- Outdoor 400 V outlet: guides a five-pole 16 A plug, houses the contacts and carries a sprung lid.
- Datum: socket axis at the box wall; z outward, y up.
- Box: 52 mm opening, 76 x 77 mm seat, 3.9 mm screws on a 60 mm square, 3 mm sponge ring (52 to 62 mm) to press to 2 mm.
- Plug, IEC 60309-2, 6 h: bore 57.5, insert 46.4, depth 37 mm; key 6 wide, 4.9 high, at the bottom. Pins on a 26.5 mm circle: four of 5 mm, earth 7 mm at the bottom.
- Contact carrier: 48 mm disc at z 7, with a notch 3.1 mm wide and 1.9 mm deep at the bottom for a rib that keys it, a central 6.8 mm cup to z 2 and a 2.9 mm screw to z 9.5. Sleeves stand 20, neutral (lower right) 22.5, earth 27.5 mm ahead of it.
- Lid: 4 mm pin at y 40, z 32.5; knuckle 25.2 mm wide, 12 across; stops here at 132°. Its spring presses inward at x 9.8, y 30.8, z 15.
- Loads: 150 N on the contacts; 30 N on the open lid, 78 mm from the hinge.
- −25 to +40 °C; 60,000 a year.

One moulding in flame-retardant PA6 joins flange, barrel, insert and hinge, since 60,000 a year pay for a mould with slides.

- **Plug faces:** barrel and insert have 0.6° of draft, set so that 57.5 and 46.4 mm hold at half depth. The barrel's wall grows from 1.5 mm at the mouth to 2.3 mm at the root. The keyway is 7.8 mm wide at the mouth for the 6 mm key.
- **Flange:** 9.5 mm high, but cored from behind to a 2.5 mm floor. Its rim stands on the box, so the screws can't press the sponge below 2 mm.
- **Contacts:** 1.4 mm ribs give each sleeve its own chamber. The carrier's screw has 5 mm of full thread in the central post: 150 / (π x 2.9 x 5) = 3.3 MPa.
- **Hinge:** the edge of a hollow ramp stops the lid. Its lever is only 3.4 mm, so the hinge sees 30 x 78 / 3.4 = 690 N. The shorter pin bearing takes 345 / (4 x 2.5) = 34.5 MPa, which needs a test.

The model, in build123d:

```python
"""Socket body."""

from math import acos, atan2, cos, degrees, hypot, radians, sin, tan
from build123d import *

draft = 1
slope = tan(radians(0.6))  # draft of bores, barrels and posts
opening_d = 52
flange_hole = 4.4
small_pilot = 2.3
pole_r, engage, pin_d, earth_d = 13.25, 37, 5, 7
shroud_d = 56.1
key_w = 6
key_h = 4.9
socket_bore, insert_d = 57.5, 46.4
key_y = shroud_d / 2 + key_h - key_w / 2  # centre of the key's round crest and of the keyway
keyway_w, keyway_outside = 7.8, 10.8  # at the socket's mouth
poles = {net: -90 - 72 * k for k, net in enumerate(["PE", "L1", "L2", "L3", "N"])}
flange, flange_r, flange_t, centres, sink_d, sink_deep = 75, 5, 9.5, 60, 8, 2.7
plate_t = 2.5
rim_t = 1.8
gasket_room = 2
pilot_l = 2
barrel_d, lead_in = 61.3, 0.6
mouth, carrier_z = flange_t + engage, flange_t - plate_t
hinge_y, hinge_z, ear_r, ear_x, slot_x, slot_z, ramp_y = 40, 32.5, 5.8, 18.2, 13, 26.6, 35.3
hinge_d = 4
hinge_head_d = 6.8
hinge_head_h = 1.6
wire_d = 1.2
coil_r = 4.15
coil_turns = 16
coil_pitch = 1.25
leg_from = -10
leg_to = 255
body_leg = 7
tail_angle = 3
tail_l = 20
coil_sweep = 360 * (coil_turns - 1) + leg_to - leg_from
coil_l = coil_pitch * coil_sweep / 360
phase_l = 20
neutral_lead = 2.5
earth_lead = 7.5
sleeve_l = {net: phase_l + {"PE": earth_lead, "N": neutral_lead}.get(net, 0) for net in poles}
carrier_d = 48
spigot_d = 6.5
spigot_l = 5
rib_w = 2.8


def polar(r, angle):
    return r * cos(radians(angle)), r * sin(radians(angle))


def revolved(*profile):
    """A solid of revolution about z, from (radius, z) corners."""
    with BuildPart() as body:
        with BuildSketch(Plane.XZ):
            Polygon(*profile, align=None)
        revolve(axis=Axis.Z)
    return body.part


def post(d, root, tip):
    """A drafted post or core pin, d across at its root."""
    return revolved((0, root), (d / 2, root), (d / 2 - abs(tip - root) * slope, tip), (0, tip))


def tube(d, bore, root, tip):
    """A tube whose wall thins toward its tip."""
    lean = abs(tip - root) * slope
    return revolved((bore / 2, root), (d / 2, root), (d / 2 - lean, tip), (bore / 2 + lean, tip))


def tangent(point, r, side):
    """Where a line from a (y, z) point touches the circle r round the hinge."""
    dy, dz = point[0] - hinge_y, point[1] - hinge_z
    y, z = polar(r, degrees(atan2(dz, dy) + side * acos(r / hypot(dy, dz))))
    return hinge_y + y, hinge_z + z


def flange_plate(thickness, hollow):
    """The square flange. Its rim and four posts stand on the box and limit the gasket's squeeze."""
    with BuildPart() as plate:
        with BuildSketch():
            RectangleRounded(flange, flange, flange_r)
        extrude(amount=thickness, taper=draft)
        fillet(plate.edges().group_by(Axis.Z)[-1], 1.5)
        with BuildSketch():
            RectangleRounded(flange - 2 * rim_t, flange - 2 * rim_t, flange_r - rim_t)
        extrude(amount=hollow, taper=draft, mode=Mode.SUBTRACT)
        with GridLocations(centres, centres, 2, 2):
            add(post(sink_d + 0.4, hollow, 0))
            add(post(flange_hole + 0.1, 0, thickness), mode=Mode.SUBTRACT)
    return plate.part


def gasket_seat(root, tip):
    """The ring that presses the gasket, and the pilot that centres gasket and flange in the box's opening."""
    return [tube(opening_d + 8, opening_d + 2, root, gasket_room), tube(opening_d - 0.6, opening_d - 3.2, root, tip)]


ramp_top = tangent((ramp_y, flange_t), ear_r, 1)


def hinge_block():
    """Two ears and the hollow ramp behind them, whose edge stops the lid."""
    rise = (ramp_top[0] - ramp_y) / (ramp_top[1] - flange_t)
    roof = lambda z: ramp_y - 2.5 + rise * (z - flange_t)
    with BuildPart() as slot:
        with BuildSketch(Plane.YZ):
            Polygon((20, 12), (roof(12), 12), (roof(slot_z - 0.7), slot_z - 0.7), (roof(slot_z) + 1.2, slot_z), (50, slot_z), (50, 40), (20, 40), align=None)
        extrude(amount=ear_x, both=True)
        with BuildSketch(Plane.XY.offset(12)):
            Polygon((-slot_x + 0.15, 0), (slot_x - 0.15, 0), (slot_x - 0.15, 60), (-slot_x + 0.15, 60), align=None)
        extrude(amount=30, taper=-0.6, mode=Mode.INTERSECT)
    with BuildPart() as block:
        with BuildSketch(Plane.YZ):
            Polygon((20, flange_t), (ramp_y, flange_t), ramp_top, (hinge_y, hinge_z + ear_r), (20, hinge_z + ear_r), align=None)
            with Locations((hinge_y, hinge_z)):
                Circle(ear_r)
        extrude(amount=ear_x + 1, both=True)
        with BuildSketch(Plane.XY.offset(flange_t)):
            Rectangle(2 * ear_x + 0.4, 120)
        extrude(amount=engage, taper=0.6, mode=Mode.INTERSECT)
        fillet([e for e in block.edges() if abs(e.center().X) > 1 and e.center().Y > 21 and e.center().Z > flange_t + 1], 1)
        add(slot.part, mode=Mode.SUBTRACT)
        # Pad on which the lid spring's tail bears
        with BuildSketch(Plane.XY.offset(flange_t + plate_t)):
            with Locations((spring_tail.X + 1, spring_tail.Y - wire_d / 2 + 0.05)):
                Rectangle(6, 6, align=(Align.CENTER, Align.MAX))
        extrude(amount=5.5, taper=0.6)
    return block.part


def hinge_cores():
    """The pin's holes: its shank slides through both, and its knurl bites under the head."""
    seat = ear_x - hinge_head_h
    with BuildPart() as cores:
        with Locations(on_hinge):
            add(revolved((0, 0), (hinge_d / 2 + 0.06, 0), (hinge_d / 2 + 0.06, seat), (hinge_head_d / 2 + 0.15, seat),
                         (hinge_head_d / 2 + 0.2, ear_x + 1), (0, ear_x + 1)))
            add(revolved((0, 0), (hinge_d / 2 + 0.05, 0), (hinge_d / 2 + 0.05, 1 - seat), (hinge_d / 2 + 0.7, -ear_x - 1), (0, -ear_x - 1)))
    return cores.part


insert_top = mouth - 1
entries = [(polar(pole_r, angle), earth_d if net == "PE" else pin_d, carrier_z + sleeve_l[net] + 0.3)
           for net, angle in poles.items()]


def entry_cores():
    """The holes that lead a plug's pins to the sleeves."""
    return [Pos(place) * revolved((0, end), (d / 2 + 0.4, end), (d / 2 + 0.6, insert_top - 1), (d / 2 + 1.5, insert_top), (0, insert_top)) for place, d, end in entries]


def key_section(width):
    """The round-topped section of the IEC 60309-2 key, of its groove."""
    with BuildSketch() as section:
        SlotCenterPoint((0, -socket_bore / 2), (0, -key_y), width)
    return section.sketch


on_hinge = Location((0, hinge_y, hinge_z), (0, 90, 0))


def spring_point(angle, along, x):
    """A point on the coil's tangent at an angle from the socket's axis."""
    z, y = polar(coil_r, angle)
    dz, dy = polar(along, angle + 90)
    return Vector(x, hinge_y + y + dy, hinge_z + z + dz)


spring_knee = spring_point(leg_from, -body_leg, coil_l / 2)
spring_tail = spring_knee - Vector(0, *polar(tail_l, 90 - tail_angle))

lean, hollow = engage * slope / 2, flange_t - sink_deep - 2
with BuildPart() as label:
    add(post(barrel_d + 2 * lean + 0.4, flange_t, mouth))
    with BuildSketch(Plane.YZ):
        with Locations((0, 27)):
            RectangleRounded(27, 23, 2)
    extrude(amount=-barrel_d, mode=Mode.INTERSECT)
with BuildPart() as body:
    add(flange_plate(flange_t, hollow))
    with GridLocations(centres, centres, 2, 2):
        add(post(sink_d, flange_t, flange_t - sink_deep), mode=Mode.SUBTRACT)
    # The flange is cored from behind, and a ring presses the gasket
    with BuildSketch(Plane.XY.offset(hollow)) as cross:
        Rectangle(flange - 2 * rim_t - 1, centres - 12)
        Rectangle(centres - 12, flange - 2 * rim_t - 1)
        fillet(cross.vertices(), 2)
    extrude(amount=carrier_z - hollow, taper=draft, mode=Mode.SUBTRACT)
    add(gasket_seat(carrier_z, -pilot_l))
    with BuildSketch(Plane.XY.offset(carrier_z)):
        with Locations((0, -carrier_d / 2 - 1.2)):
            Rectangle(rib_w, 5.6)
    extrude(amount=-plate_t)
    # Barrel with its keyway
    add(post(barrel_d + 2 * lean, flange_t, mouth))
    add([label.part, hinge_block()])
    with BuildSketch(Plane.XY.offset(mouth)):
        add(key_section(keyway_outside))
    extrude(amount=-engage, taper=-0.6)
    add(post(socket_bore + 2 * lean, mouth, flange_t), mode=Mode.SUBTRACT)
    with BuildSketch(Plane.XY.offset(mouth)):
        add(key_section(keyway_w))
    extrude(amount=-engage, taper=0.6, mode=Mode.SUBTRACT)
    chamfer(body.faces().sort_by(Axis.Z)[-1].inner_wires()[0].edges(), lead_in)  # leads a plug and its key in
    add(hinge_cores(), mode=Mode.SUBTRACT)
    with BuildSketch(Plane.XY.offset(slot_z - 6)):  # cores in the ears
        with Locations((0, ramp_y - 4.8)), GridLocations(ear_x + slot_x, 0, 2, 1):
            RectangleRounded(1.8, 5.2, 0.6)
    extrude(amount=carrier_z - slot_z + 6, taper=-0.6, mode=Mode.SUBTRACT)
    # Insert with a chamber for each sleeve
    add(revolved((0, flange_t), (insert_d / 2 + lean, flange_t), (insert_d / 2 - lean, insert_top - 1), (insert_d / 2 - lean - 1, insert_top), (0, insert_top)))
    with BuildSketch(Plane.XY.offset(carrier_z)) as chambers:
        Circle(insert_d / 2 - 2)
        Circle(spigot_d / 2 + 0.3, mode=Mode.SUBTRACT)
        with PolarLocations(insert_d / 4, 5, 90):
            Rectangle(insert_d / 2, 1.4, mode=Mode.SUBTRACT)
        fillet(chambers.vertices(), 1)
    extrude(amount=insert_top - plate_t - carrier_z, taper=0.6, mode=Mode.SUBTRACT)
    add([Pos(place) * post(d + 4.2, insert_top - plate_t, end) for place, d, end in entries])
    add(entry_cores(), mode=Mode.SUBTRACT)
    add(post(spigot_d, carrier_z, carrier_z - spigot_l + 0.2))
    add([post(small_pilot + 0.1, carrier_z - spigot_l, carrier_z + 4), post(4.6, insert_top, carrier_z + 6)], mode=Mode.SUBTRACT)

result = body.part
```
